A holding brake presses its lining disc against this fixed plate with 165 N, on a ring from 42.5 to 51.5 mm diameter, and the plate takes its share of up to 3.1 N m. Taking the rubbing face as datum, three spacers of 5.5 mm diameter meet it on a 58 mm circle at 105°, 225° and 345°, with M3 screws through them whose heads are 1.65 mm high; a housing wall stands 4.45 mm behind, its two 7.5 mm bosses at x ±29 only 2.45 mm behind, and its bore is 70 mm. Three M3 cap screws with 5.5 mm heads must pass the fitted plate on the same circle at 45°, 165° and 285°, the disc's collar, which tapers from 31.9 mm at the rubbing face to 31 mm at its tip, turns in its middle, and 30,000 plates a year are needed in a dry but dusty space.

The plate needs a flat rubbing face and an outline full of holes, which suits a stamping. DC01 is pierced, notched and blanked, the rubbing face is ground flat, and nickel protects it from rust.

It is 1.9 mm thick after grinding. That leaves 0.55 mm to the housing's bosses and, behind the 1.65 mm screw heads, 0.9 mm to its wall. The outside is 66 mm and gives the spacers full support. The 34 mm bore clears the turning collar by 1.05 mm a side at the rubbing face and by 1.5 mm at the collar's tip.

Three 3.4 mm holes take the spacer screws. Between them, open notches 6.5 mm wide let the cap screws and their key through, so the closed brake can be fitted as a unit. The notches end at a radius of 25.75 mm, exactly at the lining's rim, so they take nothing from the rubbing ring. The narrowest section left beside a notch is 8.75 mm wide.

The model, in FreeCAD:

```python
"""Side plate."""

import math
import FreeCAD as App
import Part
from FreeCAD import Vector

CLEAR = {2.5: 2.9, 3: 3.4, 4: 4.5}  # clearance holes
BRAKE_D = 66
BRAKE_PCD = 58
MOUNT_ANGLES = (45, 165, 285)
SPACER_ANGLES = (105, 225, 345)
GRIND = 0.1
PLATE_T = 2 - GRIND
PLATE_BORE = 34
HEAD_NOTCH = 6.5

Z = Vector(0, 0, 1)


def polar(r, angle):
    return r * math.cos(math.radians(angle)), r * math.sin(math.radians(angle))


def circle_of(pcd, angles):
    return [polar(pcd / 2, a) for a in angles]


def rim_notches(angles, width):
    x, r = BRAKE_PCD / 2, width / 2
    top, bottom = Vector(x, r, 0), Vector(x, -r, 0)
    arc = Part.Arc(top, Vector(x - r, 0, 0), bottom).toShape()
    sides = Part.makePolygon(
        [bottom, Vector(x + 2 * width, -r, 0), Vector(x + 2 * width, r, 0), top]
    )
    notch = Part.Face(Part.Wire([arc] + sides.Edges)).extrude(Z * PLATE_T)
    return [notch.rotated(Vector(), Z, a) for a in angles]


# the disc's seam is turned into the first notch, so the rim stays whole
plate = Part.makeCylinder(BRAKE_D / 2, PLATE_T).rotated(Vector(), Z, MOUNT_ANGLES[0])
cutters = [Part.makeCylinder(PLATE_BORE / 2, PLATE_T)]
cutters += rim_notches(MOUNT_ANGLES, HEAD_NOTCH)
for x, y in circle_of(BRAKE_PCD, SPACER_ANGLES):
    cutters.append(Part.makeCylinder(CLEAR[3] / 2, PLATE_T, Vector(x, y, 0)))
plate = plate.cut(cutters)

result = plate.removeSplitter()
Part.show(result)
```
